The shaft of a 2500 rpm servo motor passes 11.5 N m at peak and takes 390 N of belt pull 19.5 mm out. All positions are from the mounting face, outward positive. The output end is 19 h6 and reaches +35, with a 6 x 6 x 25 key centred at 19.5 and an M5 thread for pulling hubs on. A seal for a 20 mm shaft sits from +2.5 to -4.5. A 6204 bearing (20 x 14) has its front face at -7.5 and is held both ways, by a 1.2 mm circlip in front; a 6202 (15 x 11) starts at -135. Between them, rings and magnet cores with 21 H7 bores fill -33 to -131 and are pressed on from the rear. An encoder with a 9 mm bore, 13 deep, seats at -154, held by an M3 bolt. Yearly need: 20,000.

The belt bends the shaft most at the front bearing: 390 x 34 mm = 13.3 N m on a 20 mm section, or 17 MPa. The circlip groove, 19 mm at its floor, sees 16 MPa. Plain C45 carries that easily, so I turn it from bar, mill the keyway and grind the seats. Only under the seal is the plain bar too soft: at 2500 rpm the lip rubs at 2.6 m/s and wants a track of at least 45 HRC, where the bar has about 20, so it would wear a groove and leak. I therefore have the 20 mm section from +2.5 to -4.5 induction-hardened to 45 HRC or more, which C45 reaches easily. That is done after turning and before grinding, so the wheel also takes off what the heat has warped.

One collar, 26 mm across, lies between -21.5 and -33. Its front face stops the bearing and its rear face the rotor's rings. Behind it every step is smaller than the last: 21.05, 15, 12 and 9 mm, so everything slides on from the rear until it reaches its own seat. The 21.05 seat is 0.020 to 0.054 mm tight in H7 bores, which holds the cores without keys.

The keyway is 3.5 deep and 5.97 wide, so the key sits tight. Both tapped holes open in a cone, so the seats can be ground between centres. Shoulders have 0.5 mm radii to keep the notches mild.

The model, in build123d:

```python
"""Shaft."""

import math
from build123d import *

SPIGOT_H = 3
ROOT_R = 0.5  # at turned shoulders
FRONT_BEARING = (20, 47, 14)  # 6204
FRONT_BEARING_Z = -7.5
REAR_BEARING = (15, 35, 11)  # 6202
REAR_BEARING_Z = -135
SHAFT_CLIP = (19, 1.3, 1.2)  # DIN 471: groove diameter, groove width, ring
SHEET_T = 0.5
SHEETS = 180
STACK_L = SHEETS * SHEET_T
STACK_Z = -37
CORE_BORE = 21
RING_T = 4
PRESS = 0.05
SHAFT_D = 19  # h6
SHAFT_OUT = 35
COLLAR_D = 26
JOURNAL_OVER = 0.005  # k5
KEY = (6, 6, 25)  # DIN 6885 A
KEY_Z = 19.5
KEYWAY_W = KEY[0] - 0.03  # P9
KEYWAY_DEPTH = 3.5
NOSE_THREAD = (5, 12, 16)  # M5: thread and drill depth
NECK_D = 12
STUB = (9, -154, -166)  # diameter, shoulder, end
STUB_THREAD = (3, 8, 10.5)
BASE = (Align.CENTER, Align.CENTER, Align.MIN)


def corners(points):
    """Each corner of a polygon as its point or, where a third number rounds it, as the start, middle and end of that arc."""
    for before, (x, y, *radius), after in zip([points[-1], *points], points, [*points[1:], points[0]]):
        here = Vector(x, y)
        if not radius:
            yield (here,)
            continue
        back, ahead = (Vector(before[:2]) - here).normalized(), (Vector(after[:2]) - here).normalized()
        half = math.acos(back.dot(ahead)) / 2
        leg = radius[0] / math.tan(half)
        yield here + back * leg, here + (back + ahead).normalized() * radius[0] * (1 / math.sin(half) - 1), here + ahead * leg


def outline(points, plane=Plane.XY):
    """A sketch of that polygon."""
    ends = list(corners(points))
    edges = [Edge.make_three_point_arc(*end) for end in ends if len(end) > 1]
    edges += [Edge.make_line(a[-1], b[0]) for a, b in zip(ends, [*ends[1:], ends[0]]) if (a[-1] - b[0]).length > 1e-6]
    with BuildSketch(plane) as sketch:
        add(Face(Wire(edges)))
    return sketch.sketch


def half_section(points):
    return outline(points, Plane.XZ)


RING_Z = STACK_Z + RING_T  # the collar's rear face
CORE_SEAT_END = STACK_Z - STACK_L - RING_T - 1


def shaft_profiles(stock=0.0):
    """The front and the rear of the shaft as (radius, z), each from its end to the collar; stock stands on what is ground."""
    nose, front, rear = SHAFT_D / 2 - 0.005 + stock, (FRONT_BEARING[0] + JOURNAL_OVER) / 2 + stock, (REAR_BEARING[0] + JOURNAL_OVER) / 2 + stock
    seat, stub, neck, collar = (CORE_BORE + PRESS) / 2 + stock, STUB[0] / 2 - 0.01, NECK_D / 2, COLLAR_D / 2
    shoulder, journal_end = FRONT_BEARING_Z - FRONT_BEARING[2], REAR_BEARING_Z - REAR_BEARING[2] - 1
    return (
        [(nose - 1, SHAFT_OUT), (nose, SHAFT_OUT - 1), (nose, SPIGOT_H + 1.5), (front, SPIGOT_H), (front, shoulder, ROOT_R), (collar - 0.5, shoulder), (collar, shoulder - 0.5), (collar, RING_Z + 0.5)],
        [(stub - 0.5, STUB[2]), (stub, STUB[2] + 0.5), (stub, STUB[1], ROOT_R), (neck, STUB[1]), (neck, journal_end, ROOT_R), (rear - 0.5, journal_end), (rear, journal_end + 0.9), (rear, REAR_BEARING_Z, ROOT_R),
         (seat - 0.8, REAR_BEARING_Z), (seat, CORE_SEAT_END), (seat, RING_Z, ROOT_R), (collar - 0.5, RING_Z), (collar, RING_Z + 0.5)],
    )


# the seal's track, z from 2.5 to -4.5, is induction-hardened to 45 HRC or more before grinding
front, rear = shaft_profiles()
with BuildPart() as shaft:
    revolve(half_section([(0, SHAFT_OUT), *front, *rear[-2::-1], (0, STUB[2])]), Axis.Z)
    with Locations((0, 0, FRONT_BEARING_Z)):
        Cylinder(COLLAR_D / 2, SHAFT_CLIP[1], align=BASE, mode=Mode.SUBTRACT)
        Cylinder(SHAFT_CLIP[0] / 2, SHAFT_CLIP[1], align=BASE)
    with BuildSketch(Plane.YZ.offset(SHAFT_D / 2 - KEYWAY_DEPTH)):
        with Locations((0, KEY_Z)):
            SlotOverall(KEY[2], KEYWAY_W, rotation=90)
    extrude(amount=KEY[1], mode=Mode.SUBTRACT)
    # a tapped centre hole at each end
    for (d, thread, drill), z, way, core in ((NOSE_THREAD, SHAFT_OUT, -1, 4.2), (STUB_THREAD, STUB[2], 1, 2.5)):
        bore = [(0, 0), (d / 2 + 0.6, 0), (d / 2, 1), (d / 2, thread), (core / 2, thread), (core / 2, drill), (0, drill + 0.3 * core)]
        revolve(half_section([(r, z + way * depth) for r, depth in bore]), Axis.Z, mode=Mode.SUBTRACT)

result = shaft.part
```
